Both servos of a robot arm's forearm, one for the elbow and one for the wrist, are held by this part. Datum: elbow axis, with x toward the wrist axis at 110 mm.

- Servos: shafts on the two axes, square to the part. Case 40.3 × 20 mm, its middle 10 mm from the shaft, away from the lead. Lead ends point to 156° (elbow) and 15° (wrist).
- They go in bottom first and rest on their ears: 53.6 × 18.4 mm, corners of 2.5 mm radius, holes 4.4 mm on 48 × 10 mm.
- Near its bottom each case has a rubber lead boot, 5 mm long and 4 mm thick, with a 6.4 mm collar.
- A second plate is joined by 25 mm standoffs tapped M3, at (68.5, −23) and (36, −1).
- Another servo swings past the wrist end, 20.4 mm from the wrist axis.
- Each servo can stall at 1.08 N m. 1,500 a year.

The wrist end has the least room. The corners of the servo's ears reach 18.3 mm from the shaft, so the plate ends in an 18.4 mm radius: the ears are covered, and the servo that swings past has 2 mm. The elbow end gets the same radius.

Each servo has a 41 × 20.5 mm window. The lead boot would catch on its edge as the servo goes in, so a notch continues the window. It starts 7.2 mm wide for the collar, narrows to 4 mm for the soft boot, and ends 16.4 mm from the shaft, which leaves 2 mm of plate.

The plate is 2 mm 6061-T6, laser-cut. Four M4 threads per servo replace nuts; at stall each takes about 1.08/(4 × 0.0245) = 11 N. The standoff holes are drilled to 3.1 mm in the same jig as the threads, because they set where the second plate lies. A 32.5 × 9.5 mm window between the servos saves 1.7 g.

The part in CadQuery (millimetres):

```python
"""Forearm servo plate."""

from math import cos, radians, sin
import cadquery as cq

SHEET = 2
EDGE_R, SLOT_R = 1.5, 1  # corners of outlines and windows, and of narrow slots
M4 = 4
M3_CLOSE = 3.1
SHAFT_OFFSET = 10  # from the middle of the case toward the lead
EAR_PITCH = (48, 10)
SERVO_WINDOW, SERVO_WINDOW_R = (41, 20.5), 0.8  # standard-size servo bay
BOOT_D = 4
BOOT_NOTCH_W, BOOT_NOTCH_END = BOOT_D, 16.4  # passes boot and lead where a servo goes in bottom first
BOOT_MOUTH_W, BOOT_MOUTH_END = 7.2, 12.6  # and passes the collar
FORE_L = 110
ELBOW_SERVO_ANGLE, PITCH_SERVO_ANGLE = 156, 15
FORE_END_R = 18.4
FORE_TAIL_ANGLES, FORE_NOSE_ANGLES = (113, 212), (-28, 58)
FORE_TOP = [(13, -23.5), (68, -27)]
FORE_BOTTOM = [(60, 3), (40, 3.5), (22, 5)]
FORE_WINDOW, FORE_WINDOW_AT, FORE_WINDOW_ANGLE = (32.5, 9.5), (53.5, -11.5), -5
FORE_STANDOFFS = [(68.5, -23), (36, -1)]


def polar(radius, angle, centre=(0, 0)):
    return (centre[0] + radius * cos(radians(angle)), centre[1] + radius * sin(radians(angle)))


def both_sides(half):
    """An outline from its half at +y, anticlockwise."""
    return [(x, -y) for x, y in half] + half[::-1]


def corners(pitch, centre=(0, 0)):
    return [(centre[0] + i * pitch[0] / 2, centre[1] + j * pitch[1] / 2) for i in (-1, 1) for j in (-1, 1)]


CASE_MIDDLE = (-SHAFT_OFFSET, 0)
EAR_HOLES = corners(EAR_PITCH, CASE_MIDDLE)
WRIST_AT = (FORE_L, 0)
FORE_SERVOS = [((0, 0), ELBOW_SERVO_ANGLE), (WRIST_AT, PITCH_SERVO_ANGLE)]


def window(size, radius):
    return cq.Workplane("XY").rect(*size).extrude(SHEET).edges("|Z").fillet(radius)


def boot_notch(end):
    """At the lead end of the window of a servo whose shaft is at the origin."""
    mouth = SERVO_WINDOW[0] / 2 - SHAFT_OFFSET
    half = [(0, BOOT_MOUTH_W / 2), (mouth, BOOT_MOUTH_W / 2), (BOOT_MOUTH_END, BOOT_NOTCH_W / 2),
            (end, BOOT_NOTCH_W / 2)]
    return (
        cq.Workplane("XY")
        .polyline(both_sides(half)).close()
        .extrude(SHEET)
        .edges("|Z and >X").fillet(SLOT_R)
    )


def servo_bay():
    """Window and four M4 threads for a standard-size servo whose shaft is at the origin."""
    threads = cq.Workplane("XY").pushPoints(EAR_HOLES).circle(M4 / 2).extrude(SHEET)
    return (
        window(SERVO_WINDOW, SERVO_WINDOW_R)
        .translate((*CASE_MIDDLE, 0))
        .union(boot_notch(BOOT_NOTCH_END))
        .union(threads)
    )


def forearm_blank():
    tail = [polar(FORE_END_R, angle) for angle in FORE_TAIL_ANGLES]
    nose = [polar(FORE_END_R, angle, WRIST_AT) for angle in FORE_NOSE_ANGLES]
    blank = (
        cq.Workplane("XY")
        .moveTo(*tail[1])
        .lineTo(*FORE_TOP[0])
        .lineTo(*FORE_TOP[1])
        .lineTo(*nose[0])
        .threePointArc((FORE_L + FORE_END_R, 0), nose[1])
        .lineTo(*FORE_BOTTOM[0])
        .lineTo(*FORE_BOTTOM[1])
        .lineTo(*FORE_BOTTOM[2])
        .lineTo(*tail[0])
        .threePointArc((-FORE_END_R, 0), tail[1])
        .close()
        .extrude(SHEET)
        .edges("|Z").fillet(2 * EDGE_R)
    )
    return blank.cut(
        window(FORE_WINDOW, EDGE_R)
        .rotate((0, 0, 0), (0, 0, 1), FORE_WINDOW_ANGLE)
        .translate((*FORE_WINDOW_AT, 0))
    )


plate = forearm_blank()
for at, angle in FORE_SERVOS:
    plate = plate.cut(servo_bay().rotate((0, 0, 0), (0, 0, 1), angle).translate((*at, 0)))

result = (
    plate.faces(">Z").workplane(origin=(0, 0, SHEET))
    .pushPoints(FORE_STANDOFFS)
    .hole(M3_CLOSE)
)
```
